Two joints of a robot arm each have a servo motor that drives a gearbox's input wheel, and this pinion is the link. From the motor's mounting face, its 28 mm shaft (k5, drawn at 28.01 mm) starts at a shoulder at 6 mm and ends at 53 mm, with an 8 mm key and an M8 thread in its end. The wheel lies between 36 and 52 mm. It has module 2 and 75 teeth at 100 mm centre distance in one joint, 60 teeth at 85 mm in the other. Centres may be off by 0.15 mm. Motor and pinion go in together through a hole of 58 mm. Torque peaks at 40 N m in both directions, at up to 5,800 rpm in oil. Make 2,000 a year.

Both centre distances give the same answer: 25 teeth of module 2. The tips measure 54 mm and pass the 58 mm hole. The teeth are 20 mm wide and overlap the wheel by 2 mm on each side.

At 40 N m the tooth force is 40 / 0.025 = 1,600 N, or about 150 MPa at the root over 16 mm. Reversing at high speed calls for hard flanks, so I use 16MnCr5, turned, broached, hobbed, case-hardened and ground. At the keyway's corners 4.7 mm of metal remains below the tooth roots.

A centre distance 0.15 mm too short takes 0.11 mm of backlash, so the teeth are cut 0.12 mm thin. The body runs from 6 to 54 mm, 1 mm past the shaft. An end screw and washer therefore clamp the pinion against the shoulder. The bore, drawn at 28 mm, is ground to N6 (27.976 to 27.989 mm), so it grips the k5 shaft by 0.013 to 0.035 mm. If roughness leaves 0.01 mm of that, the pressure is 22 MPa, and at a friction of 0.1 the 46 mm of contact hold 0.1 × 22 × π × 28² / 2 × 46 = 125 N m, or some 110 N m less the keyway. The pinion goes on at 150 °C, which opens the bore by 0.04 mm, and the tight fit carries the reversals with the key.

The part in FreeCAD (millimetres):

```python
"""Motor pinion."""

import math
import FreeCAD as App
import Part
from FreeCAD import Vector

LEAD_IN = 0.5

# A servo motor with brake and resolver. z runs from its face along the shaft.
SHAFT_D = 28
SHOULDER = 6
KEY = 8

MAIN_MODULE, MAIN_PINION = 2, 25
PINION_LENGTH = 48
PINION_FACE = 20
Z = Vector(0, 0, 1)


def polar(r, angle, centre=(0, 0)):
    return centre[0] + r * math.cos(math.radians(angle)), centre[1] + r * math.sin(math.radians(angle))


def chamfered(profile):
    """Corners of a turned profile that is given as (diameter, z) or (diameter, z, chamfer)."""
    points, corners = [Vector(c[0] / 2, 0, c[1]) for c in profile], []
    for k, (p, c) in enumerate(zip(points, profile)):
        if len(c) > 2:
            for q in (points[k - 1], points[(k + 1) % len(points)]):
                corners.append(p + (q - p).normalize() * c[2])
        else:
            corners.append(p)
    return corners


def half_section(profile):
    corners = chamfered(profile)
    return Part.Face(Part.makePolygon(corners + corners[:1]))


PRESSURE = math.radians(20)
MAIN_BACKLASH = 0.12  # off each tooth of this pinion, whose wheel sits in a gearbox with play at its pilot
KEY_DEPTHS = {4: (2.5, 1.8), 5: (3, 2.3), 6: (3.5, 2.8), 8: (4, 3.3)}  # DIN 6885: in the shaft, in the hub


def half_tooth(r, module, teeth, backlash):
    """Half the angle that an involute tooth takes up at a radius."""
    pressure = math.acos(min(module * teeth / 2 * math.cos(PRESSURE) / r, 1))
    return (math.pi / 2 - backlash / module) / teeth + math.tan(PRESSURE) - PRESSURE - math.tan(pressure) + pressure


def tip_d(module, teeth):
    return module * (teeth + 2)


def tooth_gaps(module, teeth, start, end, backlash):
    """What the hob takes from round a spur gear; a tooth points along +x."""
    pitch = module * teeth / 2
    root, tip = pitch - 1.25 * module, pitch + 1.05 * module
    foot = max(root, pitch * math.cos(PRESSURE))

    def point(r, side, k):
        return Vector(*polar(r, 360 * k / teeth + side * math.degrees(half_tooth(r, module, teeth, backlash))), start)

    edges = []
    for k in range(teeth):
        if foot > root:
            edges.append(Part.makeLine(point(root, -1, k), point(foot, -1, k)))
        edges.append(Part.Arc(*[point(r, -1, k) for r in (foot, pitch, tip)]).toShape())
        edges.append(Part.makeLine(point(tip, -1, k), point(tip, 1, k)))
        edges.append(Part.Arc(*[point(r, 1, k) for r in (tip, pitch, foot)]).toShape())
        if foot > root:
            edges.append(Part.makeLine(point(foot, 1, k), point(root, 1, k)))
        edges.append(Part.makeLine(point(root, 1, k), point(root, -1, (k + 1) % teeth)))
    toothed = Part.Face(Part.Wire(edges)).extrude(Z * (end - start))
    return Part.makeCylinder(tip + module, end - start, Vector(0, 0, start)).cut(toothed)


# The end screw draws it onto the motor's shaft
bore, start, tip = SHAFT_D, SHOULDER, tip_d(MAIN_MODULE, MAIN_PINION)
end = start + PINION_LENGTH
profile = [
    (bore, start, LEAD_IN),
    (44, start, 1),
    (44, end - PINION_FACE),
    (tip, end - PINION_FACE, LEAD_IN),
    (tip, end, LEAD_IN),
    (bore, end, LEAD_IN),
]

part = half_section(profile).revolve(Vector(0, 0, 0), Z, 360)
part.rotate(Vector(0, 0, 0), Z, 180 / MAIN_PINION)  # the seam lies in a tooth gap, so that no tooth is split

keyway = Part.makeBox(bore / 2 + KEY_DEPTHS[KEY][1], KEY, end - start, Vector(0, -KEY / 2, start))
part = part.cut(keyway)
part = part.cut(tooth_gaps(MAIN_MODULE, MAIN_PINION, end - PINION_FACE, end, MAIN_BACKLASH))

result = part
Part.show(result)
```
